Carry a robot's tool flange on its last bearing, and bring the gun's lines out sideways. Datum: bearing face, z = 0, z outward; mm.

- Bearing: turning ring bored 115, twelve M8 on 139, first at 15°. Beyond 178 across it stands still, flush with z = 0.
- Lines arrive through a 100 bore. Their split grip needs two M5 on 139, at 60° and 240°.
- Tool flange: 236 across, 20 thick, seated at z = 65; pilot 184 × 8 with O-ring; twelve M8 on 210, first at 15°; 8 dowel at 270°, radius 105.
- Ports, centred on z = 38: sockets at 115°, 165°, 215° (24 hole, M5 at ±26); hose fittings M16 × 1.5 at 20°, −12°, −44°; welding connector at 270° (window 62 × 25, M5 at ±39).

Include an earth screw, a drain and an 8 gauge hole at 0°. Load 210 kg, torque peak 1.4 kN m. IP65; screws go in with anaerobic locker, and the bearing face gets flange sealant. 150 a year.

This is a shallow drum: a web on the bearing, a wall full of ports and a rim for the flange. I sand-cast it in ductile iron, which holds threads well and expands much like the steel bearing that it centres on.

The web is 20 mm thick. A 114.96 mm spigot, 5 mm long, centres it in the bearing. The twelve M8 heads are sunk, and each screw's share of the peak torque is 1,400 / 0.0695 / 12 = 1.7 kN. Outside the web the drum starts at z = 6, so it clears the standing ring.

The drum is 312 mm across, with a 14 mm wall round a room for bending the lines. Flats for sockets and welding connector lie at radius 151 mm and leave 9 mm of wall. The hose fittings get spot faces.

A 14 mm deep recess locates the tool flange at z = 65, and a 184 mm bore below it takes the pilot's O-ring. The flange's M8 threads and dowel hole open into the room outside this O-ring, so the locker and the pressed dowel must close them. The drain sits behind the welding connector.

The part in CadQuery (millimetres):

```python
"""Output body."""

import math
import cadquery as cq

PITCH = {5: 0.8, 6: 1}  # ISO 261
DRILL_POINT = 118
LEAD_IN = 0.8
PLAY = 0.04


def polar(r, angle):
    return r * math.cos(math.radians(angle)), r * math.sin(math.radians(angle))


CROSS_BORE = 115
CROSS_PILOT = 5
CROSS_INNER = 139
RING_6_BORE = 100
OUTPUT_D = 312
OUTPUT_L = 79
FLANGE_SEAT = 65
FLANGE_D = 236
PORT_R = 151
PORT_Z = 38
FLANGE_PILOT = 184
SPIGOT_R = (CROSS_BORE - PLAY) / 2
# corners (radius, z) or (radius, z, fillet)
OUTPUT_PROFILE = [
    (RING_6_BORE / 2 + LEAD_IN, -CROSS_PILOT), (SPIGOT_R - LEAD_IN, -CROSS_PILOT), (SPIGOT_R, LEAD_IN - CROSS_PILOT), (SPIGOT_R, 0),
    (83, 0), (83, 6), (OUTPUT_D / 2, 6, 4), (OUTPUT_D / 2, 66, 2), (147, 66), (147, OUTPUT_L, 4),
    (FLANGE_D / 2 + LEAD_IN, OUTPUT_L), (FLANGE_D / 2, OUTPUT_L - LEAD_IN), (FLANGE_D / 2, FLANGE_SEAT),
    (FLANGE_PILOT / 2 + LEAD_IN, FLANGE_SEAT), (FLANGE_PILOT / 2, FLANGE_SEAT - LEAD_IN), (FLANGE_PILOT / 2, 51),
    (122, 51, 4), (128, 56, 3), (142, 56, 4), (142, 18, 4), (86, 18), (86, 20),
    (RING_6_BORE / 2, 20), (RING_6_BORE / 2, LEAD_IN - CROSS_PILOT),
]
SOCKET_ANGLES, FITTING_ANGLES, WELD_ANGLE = (115, 165, 215), (20, -12, -44), 270
PORT_SPOTS = [(-26, 0), (26, 0)]
WELD_SPOTS = [(-39, 0), (39, 0)]
BUSH_ANGLE = 60


def port(angle):
    return cq.Workplane(cq.Plane((*polar(PORT_R, angle), PORT_Z), (*polar(1, angle + 90), 0), (*polar(1, angle), 0)))


def blind_holes(plane, spots, d, depth, core, end):
    """Bores of d to depth, with a core drilled on to end and its point."""
    tip = end + core / 2 / math.tan(math.radians(DRILL_POINT / 2))
    tool = (
        cq.Workplane("XZ")
        .polyline([(0, 0), (d / 2, 0), (d / 2, -depth), (core / 2, -depth), (core / 2, -end), (0, -tip)])
        .close()
        .revolve(360, (0, 0, 0), (0, 1, 0))
        .val()
    )
    return plane.pushPoints(spots).eachpoint(lambda loc: tool.moved(loc), True)


def tapped(plane, spots, m, depth):
    return blind_holes(plane, spots, m, depth, m - PITCH[m], depth + 3 * PITCH[m])


def zero_mark(plane, d=8, depth=10):
    """One of a joint's two gauge seats, which lie in one plane with its axis at zero."""
    return blind_holes(plane, [(0, 0)], d, depth, d - 0.2, depth + 0.6)


def earth_hole(plane, spot):
    """For the screw of a protective bond; its face stays bare."""
    return tapped(plane, [spot], 6, 13)


# turned body
corners = [c[:2] for c in OUTPUT_PROFILE]
profile = cq.Sketch().polygon([*corners, corners[0]])
for x, z, *radius in OUTPUT_PROFILE:
    if radius:
        profile = profile.vertices(cq.selectors.NearestToPointSelector((x, z, 0))).fillet(radius[0]).reset()
body = cq.Workplane("XZ").placeSketch(profile).revolve(360, (0, 0, 0), (0, 1, 0))

# drain
body = body.cut(cq.Workplane("XY", origin=(0, -135, 6)).circle(6).extrude(14))

# inner floor: screws, bush holes and earth
floor = cq.Workplane("XY", origin=(0, 0, 20))
body = body.copyWorkplane(floor).polarArray(CROSS_INNER / 2, 15, 360, 12).cboreHole(9, 15, 8.5, 20)
body = body.cut(tapped(floor, [polar(CROSS_INNER / 2, BUSH_ANGLE), polar(CROSS_INNER / 2, BUSH_ANGLE + 180)], 5, 11))
body = body.cut(earth_hole(floor, polar(69.5, 330)))

# flange seat: screws and dowel
seat = cq.Workplane("XY", origin=(0, 0, FLANGE_SEAT))
body = body.copyWorkplane(seat).polarArray(105, 15, 360, 12).hole(8, 14)
body = body.copyWorkplane(seat).pushPoints([(0, -105)]).hole(8, 14)

body = body.cut(zero_mark(cq.Workplane("YZ", origin=(OUTPUT_D / 2, 0, 16)), depth=8))

# ports
for angle in (*SOCKET_ANGLES, WELD_ANGLE):
    body = body.cut(port(angle).rect(104, 48).extrude(5.5))
for angle in SOCKET_ANGLES:
    body = body.copyWorkplane(port(angle)).pushPoints([(0, 0)]).hole(24, 11)
    body = body.copyWorkplane(port(angle)).pushPoints(PORT_SPOTS).hole(5, 13)

weld_window = cq.Sketch().rect(62, 25).vertices().fillet(8)
body = body.cut(port(WELD_ANGLE).placeSketch(weld_window).extrude(-14))
body = body.copyWorkplane(port(WELD_ANGLE)).pushPoints(WELD_SPOTS).hole(5, 16)

for angle in FITTING_ANGLES:
    body = body.copyWorkplane(port(angle).workplane(offset=5)).pushPoints([(0, 0)]).cboreHole(16, 28, 3, 16)

result = body
```
